- Insulates the back of a battery's circuit board from the cells behind it. Up to 54.6 V.
- Datum: centre of the board's back face. The board is 233 mm long and 54 mm high there.
- Behind it: plastic posts 1.5 mm away, and sleeved steel cells about 7 mm away.
- Keep clear: soldered lugs along both long edges, which come to 21.5 mm from the centre line; probe joints at 19 mm above it; plastic screw bosses that reach up to 18.3 mm below it.
- It must stay in place under vibration without any screw.
- 30,000 a year.

A flat insulator with nothing to locate but its edges needs only a steel-rule die. Vulcanised fibre is tough enough not to be pierced by a solder point rubbing on it, and it takes adhesive well. The sheet is stuck to the board.

At 0.5 mm thick it leaves 1 mm to the posts, so it is never pinched. The height of 32 mm ends 16 mm from the centre line on each side. That clears the screw bosses by 2.3 mm, the probe joints' centres by 3 mm and the lugs by 5.5 mm.

The length of 229 mm stops 2 mm short of each end of the board, so a sheet stuck on slightly askew doesn't stand out. The corners are rounded to 3 mm, because sharp ones lift first.

The model, in OpenSCAD:

```openscad
// Board paper.

$fn = 96;

PAPER_T = 0.5;
BOARD_L = 233;
size = [BOARD_L - 4, 32];
thickness = PAPER_T;
corner_r = 3;

module rounded_rectangle(size, r) {
    offset(r = r)
        square([size[0] - 2 * r, size[1] - 2 * r], center = true);
}

linear_extrude(height = thickness)
    rounded_rectangle(size, corner_r);
```
